Under each motor of a spraying drone, a cast housing holds the drive electronics, and this cover closes it from below. Measure from the housing's flat rim, 71 mm across, and from the motor axis, with x pointing outboard. M3 threads in the rim lie at x and y ±22 mm. A sponge gasket 1.5 mm thick has to be squeezed by a third. A 30 mm flange carrying a spray nozzle, 0.08 kg in all, seats 10 mm below the rim and is held by two M3 screws at y ±11.5 mm. A lamp shines down at x -27.6 mm through a 28 mm dome bonded on at x -35 mm. A guard's foot lies against the underside from x 18 mm outward. An 8 mm breather membrane sits inside at y 24 mm. Hosing, crop chemicals, 0 to 45 °C; 4,000 a year.

Even gasket squeeze is the main demand, so the cover sets it itself. A 1 mm high stop at each screw meets the housing's rim. The 1.5 mm sponge ends at 1.0 mm as long as the screws don't crush the stops, so they are tightened to 0.5 N m. Each then pulls with about 830 N, or 57 MPa on a stop's 14.7 mm², and damp glass-filled nylon bears about 100 MPa.

Glass-filled nylon, injection moulded, gives plate, stops and bosses in one shot. The plate is 2.5 mm thick and 71 mm across, with a round lobe inboard that carries the dome. A 9 mm hole lets the lamp's light through.

The nozzle's screws need depth that the plate lacks. A shallow cup brings the seat down to 10 mm below the rim. Inside it, two bosses hold M3 heat-set inserts in holes 6.5 mm deep. The holes are blind, with 2.5 mm of nylon above them, so no water follows the screws. The cup is 33 mm across at its floor, enough for the flange, and 35 mm at the plate, so it clears the guard's foot by 0.5 mm. The breather hole is 3 mm.

The part in CadQuery (millimetres):

```python
"""Mount cover. The origin lies on the motor axis, 18 mm above the housing's rim."""

import math
import cadquery as cq

M3 = 3
M3_CLEAR = 3.4
MOUNT_R = 36
MOUNT_BOTTOM = -18
BREATHER = (0, 24)
BREATHER_D = 3
COVER_SCREWS = [(sx * 22, sy * 22) for sx in (-1, 1) for sy in (1, -1)]
COVER_T, COVER_CUP, COVER_BOTTOM, COVER_R = 2.5, 17.5, -28, MOUNT_R - 0.5
COVER_STOP = (5.6, 1)
COVER_TOP = MOUNT_BOTTOM - COVER_STOP[1]
COVER_Z = COVER_TOP - COVER_T
LENS_X = -35
LENS_D = 28
LAMP_X, LAMP_HOLE = -27.6, 9
ROD_SCREWS = ((0, 11.5), (0, -11.5))
BORE_DRAFT = 0.55


def tan(degrees):
    return math.tan(math.radians(degrees))


def cones(places, z, bottom_r, top_r, height):
    """Upright cones that stand on the height z."""
    cone = cq.Solid.makeCone(bottom_r, top_r, height)
    return (
        cq.Workplane("XY", origin=(0, 0, z))
        .pushPoints(places)
        .eachpoint(lambda loc: cone.moved(loc), True)
    )


def insert_pins(places, z, depth):
    """The cored holes for M3 heat-set inserts, up from the height z."""
    return cones(places, z, (M3 + 1) / 2, (M3 + 1) / 2 - depth * tan(BORE_DRAFT), depth)


def cover_hollow():
    depth = COVER_TOP - COVER_BOTTOM - COVER_T
    floor = COVER_TOP - depth
    hollow = cones([(0, 0)], floor, COVER_CUP - COVER_T - 0.7, COVER_CUP - COVER_T, depth)
    return hollow.cut(cones(ROD_SCREWS, floor, 4.7, 4.4, depth))  # bosses for the inserts


plate = cq.Workplane("XY", origin=(0, 0, COVER_Z))
cover = (
    plate.circle(COVER_R).extrude(COVER_T)
    .union(
        cq.Workplane("XY", origin=(0, 0, COVER_Z))
        .center(LENS_X, 0)
        .circle(LENS_D / 2)
        .extrude(COVER_T)
    )
    .union(cones([(0, 0)], COVER_BOTTOM, COVER_CUP - 1, COVER_CUP, COVER_Z - COVER_BOTTOM))
    .cut(cover_hollow())
    .cut(insert_pins(ROD_SCREWS, COVER_BOTTOM, COVER_Z - COVER_BOTTOM))
    .union(cones(COVER_SCREWS, COVER_TOP, COVER_STOP[0] / 2, COVER_STOP[0] / 2 - 0.05, COVER_STOP[1]))
)
for places, d in ((COVER_SCREWS, M3_CLEAR), ([(LAMP_X, 0)], LAMP_HOLE), ([BREATHER], BREATHER_D)):
    cover = cover.cut(
        cq.Workplane("XY", origin=(0, 0, COVER_BOTTOM - 1))
        .pushPoints(places)
        .circle(d / 2)
        .extrude(MOUNT_BOTTOM - COVER_BOTTOM + 2)
    )

result = cover
```
